An aluminium slider, 15 mm thick, must run freely on four steel pins 3.85 mm across, even when it is pushed up 21 mm off centre, or 37 mm at its farthest corner. Design the bearing for one pin; four per analyser make forty a year. The slider has a 6.00 mm hole for it, with a seat 7.5 mm across and 1.2 mm deep at the top, and the lowest 8 mm of the hole belong to the pin's head. A cover plate with a 5.2 mm hole lies on top, 3 mm thick, and a coil spring of 5.3 mm inside diameter stands on that. From the pin's head to the fixed plate above are 26 mm, and the slider rises 3.5 mm. Grease is allowed; the pin's head pulls on the bearing with 7.5 N.

Length decides whether a slider jams. It moves as long as friction stays below length/(2 × offset). The slider alone offers only 5.8 mm, which would jam at 5.8/42 = 0.14, so the bush continues upward inside the spring.

I make it 22 mm long, 0.5 mm short of touching the plate above at full travel. The limit is then 22/42 = 0.52 at the side and 22/74 = 0.3 at the farthest corner, well above greased bronze on steel.

Phosphor bronze suits it, because the upper stem has little wall: 5 mm outside, to pass the cover plate and the spring, and 4 mm inside. Bore and pressed shank are turned in one chucking, so they run true.

The shank is 5.8 mm long and 6.04 mm across, for a press fit, with a chamfer to start it. A flange of 7 × 1 mm sits in the seat under the cover plate, so the pin's head can't push the bush out.

CAD program (CadQuery, mm):

```python
"""Guide bush. Its shank is pressed into the slider (the holder), and its flange lies under the cover plate. z = 0 is its lower end, on the pin's head."""

import cadquery as cq

LEAD_IN = 0.4
HOLDER_H = 15
PIN_D = 4
PIN_ROOM = 6
PIN_SEAT = 8
GUIDE_BUSH_D, GUIDE_BUSH_L, GUIDE_BUSH_FLANGE, GUIDE_BUSH_SEAT, GUIDE_BUSH_PRESS = 5, 22, (7, 1), (7.5, 1.2), 0.04


def half_section(*points):
    """The outline of a turned piece, as radius and height."""
    return cq.Workplane("XZ").polyline(points).close()


GUIDE_BUSH_SHANK = HOLDER_H - GUIDE_BUSH_SEAT[1] - PIN_SEAT

bore, shank, stem, flange = PIN_D / 2, (PIN_ROOM + GUIDE_BUSH_PRESS) / 2, GUIDE_BUSH_D / 2, GUIDE_BUSH_FLANGE[0] / 2
low, high = GUIDE_BUSH_SHANK, GUIDE_BUSH_SHANK + GUIDE_BUSH_FLANGE[1]
bush = half_section((bore, 0), (shank - LEAD_IN, 0), (shank, LEAD_IN), (shank, low), (flange, low), (flange, high), (stem, high),
                    (stem, GUIDE_BUSH_L), (bore, GUIDE_BUSH_L)).revolve(360, (0, 0, 0), (0, 1, 0))

result = bush
```
